- Hides and guards the drive and electronics on the outside of a machine's side plate, beside an aisle.
- Datum: centre of an emergency stop button that the cover carries, in mm (back, up). The button needs a standard 22 mm mounting and 48 mm behind its panel.
- To be covered: a lift gearbox, 90 mm square, at (−111, −74), with its motor reaching up to z = 201 and a terminal box to x = −204, all within 117 mm of the plate; a circuit board, 140 × 90 mm, at (74, 126), with plugs reaching 65 mm.
- Neighbours: a cabinet's top at z = −258; another cover's lower edge at z = 272; a rear cover whose edge runs (223, −256), (248, −198), (375, −176), (387, 91); above and behind, a cover that slides 75 mm either way, toward the aisle and back, whose edge runs (135, 278), (191, 276), (249, 120), (961, 120).
- Fixings on the plate: two lugs with M4 threads that face forward at (−257, 198) and (−246, −84), 12 mm from the plate; ball studs at (−95, −242) and (−87, 252); a screw hole at (363, −40).
- People brush past it, and it comes off for service.
- 40 a year.

At 40 a year a large shell suits vacuum forming, which needs only one mould. I use ABS with a 3 mm wall, tough enough for people brushing past. Forming about doubles the sheet's area, from 0.29 to 0.57 m², so the sheet must start 6 mm thick to leave 3 mm on average.

The rim is 646 × 522 mm and stays 2 to 6 mm clear of its fixed neighbours and over 10 mm clear of the sliding one. The shell is 150 mm deep. Its walls lean 3° so that it leaves the mould, and a 28 mm radius round the outer edge keeps the sheet from thinning too far at the corners.

The button sits in a recess, first 16 mm and then another 5 mm deep, so it stands out less into the aisle. The recess walls slope at 50° and form easily. Behind the deepest panel the motor still has about 9 mm of air.

After trimming, a 22.5 mm hole is drilled for the button and two 4.5 mm holes in the front wall for screws. Those go in from the side, which leaves the face clean. Three blocks glued inside the rim hold the rest: one takes a screw through the plate, and two snap onto the ball studs. The cover bears on these blocks, with its rim 0.3 mm off the plate.

The model, in build123d:

```python
"""Near main cover.

X runs back, Y up (the brief's z) and Z out from the plate; the origin lies on the stop button's axis, in the plane of the rim.
The corner lists are places (back, up) on the whole machine, where the button's centre is STOP_BUTTON.
"""

import functools
import math
from build123d import *

CLEAR = {3: 3.4, 4: 4.5, 5: 5.5, 6: 6.6, 8: 9, 10: 11}  # ISO 273 medium
COVER_WALL, DRAFT, RIM_GAP = 3, 3, 0.3  # a cover bears on its blocks, not on its trimmed rim
MAIN_RIM = [(58, 1028, 42), (522, 1028, 42), (546, 1090, 12), (672, 1112, 45), (684, 1374, 42), (535, 1392, 15), (478, 1550, 42), (38, 1550, 42)]
MAIN_RECESS = [(100, 1086, 55), (466, 1086, 55), (472, 1474, 55), (86, 1474, 55)]
MAIN_PANEL = [(166, 1124, 24), (412, 1124, 24), (412, 1440, 24), (160, 1440, 24)]
MAIN_TIERS = [(MAIN_RIM, 150, DRAFT, 28, 0), (MAIN_RECESS, -16, 50, 12, 10), (MAIN_PANEL, -5, 50, 6, 3)]
COVER_BLOCK = (22, 30, 30)
LUG_THREAD_AT = 12
STOP_BUTTON, STOP_HOLE = (301, 1284), 22.5  # IEC 60947-5-1, 22 mm


def polar(start, length, angle):
    return (start[0] + length * math.cos(math.radians(angle)), start[1] + length * math.sin(math.radians(angle)))


def turned(centre, offset, angle=0):
    return polar(polar(centre, offset[0], angle), offset[1], angle + 90)


def bearing_of(start, end):
    return math.degrees(math.atan2(end[1] - start[1], end[0] - start[0]))


def about(datum, points):
    """Side-view places, measured from a piece's own datum."""
    return [(p[0] - datum[0], p[1] - datum[1], *p[2:]) for p in points]


LUG_THREAD = Pos(LUG_THREAD_AT * math.tan(math.radians(DRAFT)) - COVER_BLOCK[0] / 2, 0, LUG_THREAD_AT) * Rot(0, DRAFT - 90, 0)


def outline(corners, inset=0):
    """A sketch through corners (x, y, radius), anticlockwise, drawn in by inset."""
    arcs = []
    for k, (x, y, radius) in enumerate(corners):
        here = Vector(x, y)
        come, go = (here - Vector(corners[k - 1][:2])).normalized(), (Vector(corners[(k + 1) % len(corners)][:2]) - here).normalized()
        hand, inward = math.copysign(1, come.cross(go).Z), (go - come).normalized()
        centre = here + inward * radius / math.sqrt((1 + come.dot(go)) / 2)
        r = radius - hand * inset
        arcs.append((centre + Vector(come.Y, -come.X) * hand * r, centre - inward * r, centre + Vector(go.Y, -go.X) * hand * r))
    with BuildSketch() as sketch:
        with BuildLine():
            for k, arc in enumerate(arcs):
                Line(arcs[k - 1][2], arc[0])
                if corners[k][2]:
                    ThreePointArc(*arc)
        make_face()
    return sketch.sketch


def cover_form(tiers, datum, wall=0, past=0):
    """The solid inside a cover's outer skin, or with wall its inner skin, carried on by past below the rim."""
    with BuildPart() as form:
        floor, flat_at = 0, lambda z: next(f for f in form.faces().filter_by(Plane.XY) if abs(f.center().Z - z) < 0.01)
        for corners, height, lean, edge, root in tiers:
            slope, inset, way = math.tan(math.radians(lean)), wall / math.cos(math.radians(lean)), 1 if height > 0 else -1
            levels, radii = (floor - (wall if floor else past), floor + height - wall), (root + wall, edge - wall)[::way]
            loft([Plane.XY.offset(z) * outline(about(datum, corners), way * (inset + (z - floor) * slope)).face() for z in levels], ruled=True, mode=Mode.ADD if height > 0 else Mode.SUBTRACT)
            if root:
                fillet(flat_at(levels[0]).inner_wires()[0].edges(), radii[0])
            fillet(flat_at(levels[1]).edges(), radii[1])
            floor += height
    return form.part


@functools.cache
def make_near_main_cover():
    with BuildPart() as cover:
        add(cover_form(MAIN_TIERS, STOP_BUTTON))
        add(cover_form(MAIN_TIERS, STOP_BUTTON, COVER_WALL, 5), mode=Mode.SUBTRACT)
        Hole(STOP_HOLE / 2)
        with Locations(*[Pos(*about(STOP_BUTTON, [p])[0], -RIM_GAP) * Rot(0, 0, angle) * LUG_THREAD for p, angle in MAIN_LUGS]):
            Cylinder(CLEAR[4] / 2, 4 * COVER_WALL, mode=Mode.SUBTRACT)
    return cover.part


def block_seats(rim, seats):
    """Where cover blocks stand inside a rim, and the way each faces; a seat is (wall number, share of its length)."""
    found = []
    for wall, share in seats:
        start, end = rim[wall][:2], rim[(wall + 1) % len(rim)][:2]
        angle = bearing_of(start, end)
        found.append((turned(start, (share * math.dist(start, end), COVER_WALL / math.cos(math.radians(DRAFT)) + COVER_BLOCK[0] / 2), angle), angle + 90))
    return found


MAIN_SEATS, MAIN_SNAPS, MAIN_LUGS = (block_seats(MAIN_RIM, seats) for seats in ([(3, 0.5)], ((0, 0.32), (6, 0.6)), ((7, 0.13), (7, 0.67))))

result = make_near_main_cover()
```
